Our floor scrubber doses detergent from a tank of its own, at least 4 litres, filled from the rear.

Datum: top of the steel deck, at its rear edge, in the middle of the machine's width. The tank stands on the deck and may overhang it. Room: 75 mm forward to two posts, 57 mm back to the rear panel, and 209 mm across, from a bracket 200 mm to the right of the datum to a bolt's end 9 mm to the left. Above it lies the panel's sloping filling niche, whose floor rises forward at 60° from a point 54 mm behind the datum and 123 mm up. The filler opening is in that slope, 162 mm uphill from this point and 105 mm to the right of the datum, and takes a lip grommet for a 46 mm hole and walls of 3 to 5 mm. A small dosing pump stands to the left on the deck and draws through a weld-in nipple, 16 mm in diameter. M6 screws can come up through the deck. The detergent is alkaline. 1,500 a year.

The room is an odd wedge, and a hollow body that fills it is a case for rotomoulding: one piece, no seam to leak, and a cheap mould for 1,500 a year. HDPE stands alkaline detergent and takes the welded-in fittings.

The tank is 202 mm wide, 124 mm deep and about 290 mm high. Its rear top face runs parallel to the niche's floor, 3 mm under the 3 mm panel, so the filler opening meets the panel squarely. That gives about 4.4 litres below the mouth. Walls are 4 mm, in the middle of the grommet's range, and edges are rounded by 8 mm so that the plastic flows evenly.

Two holes in the floor take welded-in M6 bosses. The outlet is in the left wall, toward the pump, 23 mm above the deck. About 0.4 litre stays below it, which leaves about 4 to use. All holes are drilled in a fixture after moulding.

The model, in build123d:

```python
"""Detergent tank, drawn where it sits in the machine: x forward, y left, z up. The brief's datum lies at x = -455, y = 0, z = 333."""

import math
from build123d import *

def sin(degrees):
    return math.sin(math.radians(degrees))


def cos(degrees):
    return math.cos(math.radians(degrees))


def seats(way, *points):
    """Places of screws and fittings. The z axis of each points along way, out of the work."""
    return [Location(Plane(point, z_dir=way)) for point in points]


def sunk(places, depth):
    return [place * Pos(0, 0, -depth) for place in places]


UP = (0, 0, 1)
DOWN = (0, 0, -1)
LEFT = (0, 1, 0)
HANGING = (Align.CENTER, Align.CENTER, Align.MAX)
DECK_Z = 333
DECK_T = 6
DECK_LOW = DECK_Z - DECK_T
SHELL_WALL = 3
PANEL_X = -515
SLOPE = Plane((PANEL_X + 6, -105, 456), x_dir=(cos(60), 0, sin(60)), z_dir=(-sin(60), 0, cos(60)))  # the niche's floor; its x runs uphill
FLAP_AT = SLOPE.location * Pos(106, 0, 0)
FLAP_PLUG = 56
DOSE_WALL = 4
DOSE_SIDE = 5
DOSE_GAP = SHELL_WALL + 3
DOSE_HOLE = 46
under_slope = lambda u: tuple(SLOPE.from_local_coords((u, 0, -DOSE_GAP)))[::2]
DOSE_TANK = dict(r=8, side=[(under_slope(-7)[0], DECK_Z), (-383, DECK_Z), (-383, under_slope(198)[1]), under_slope(198), under_slope(-7)], plan=[(-530, -197), (-370, -197), (-370, DOSE_SIDE), (-530, DOSE_SIDE)])
DOSE_MOUTH, DOSE_OUTLET = FLAP_AT * Pos(FLAP_PLUG, 0, -DOSE_GAP), seats(LEFT, (-470, DOSE_SIDE, 356))[0]
WELD_IN_D = 16
DOSE_SCREWS = seats(DOWN, *[(-446, y, DECK_LOW) for y in (-22, -140)])


def holes(places, d, depth):
    """Holes in the piece that is being built, from each place down its z axis."""
    with Locations(*places):
        Cylinder(d / 2, depth, align=HANGING, mode=Mode.SUBTRACT)


def shrunk(points, by, blend=6):
    """An outline moved inward, with its hollow corners blended."""
    turn = sum(a[0] * b[1] - a[1] * b[0] for a, b in zip(points, points[1:] + points[:1]))
    ring = [Vector(p) for p in (points if turn > 0 else points[::-1])]
    corners, hollow = [], []
    for a, b, c in zip(ring[-1:] + ring, ring, ring[1:] + ring[:1]):
        m, n = (Vector(UP).cross(way.normalized()) for way in (b - a, c - b))
        corners.append(b + (m + n) * by / (1 + m.dot(n)))
        if m.cross(n).Z < 0:
            hollow.append(corners[-1])
    with BuildSketch() as sketch:
        Polygon(*corners, align=None)
        if hollow:
            fillet([v for v in sketch.vertices() if any((Vector(v) - p).length < 0.01 for p in hollow)], by + blend)
    return sketch.sketch


def carved(form, inset=0.0):
    """The solid of a form, with its surface moved in by inset: the skin at 0, the room inside at the wall's thickness."""
    r = form["r"]
    views = [plane * shrunk(form[view], r) for view, plane in (("side", Plane.XZ), ("plan", Plane.XY), ("front", Plane.YZ)) if view in form]
    scoops = [carved(scoop, -r) for scoop in form.get("scoops", ())]
    with BuildPart() as core:
        extrude(views[0], amount=1300, both=True)
        for view in views[1:]:
            extrude(view, amount=1300, both=True, mode=Mode.INTERSECT)
        middle = core.part.center()
        for a, b, c in (map(Vector, facet) for facet in form.get("facets", ())):
            out = (b - a).cross(c - a)
            split(bisect_by=Plane(a, z_dir=out if out.dot(a - middle) > 0 else -out).offset(-r), keep=Keep.BOTTOM)
        for scoop in scoops:
            add(scoop, mode=Mode.SUBTRACT)
    return core.solid().offset_3d([], r - inset)


DOSE_HOLES = [([DOSE_MOUTH], DOSE_HOLE), ([DOSE_OUTLET], WELD_IN_D), (sunk(DOSE_SCREWS, DECK_T), WELD_IN_D)]

skin, room = carved(DOSE_TANK), carved(DOSE_TANK, DOSE_WALL)
with BuildPart() as tank:
    add(skin)
    add(room, mode=Mode.SUBTRACT)
    for places, d in DOSE_HOLES:
        holes(sunk(places, -1), d, DOSE_WALL + 2)

result = tank.part
```
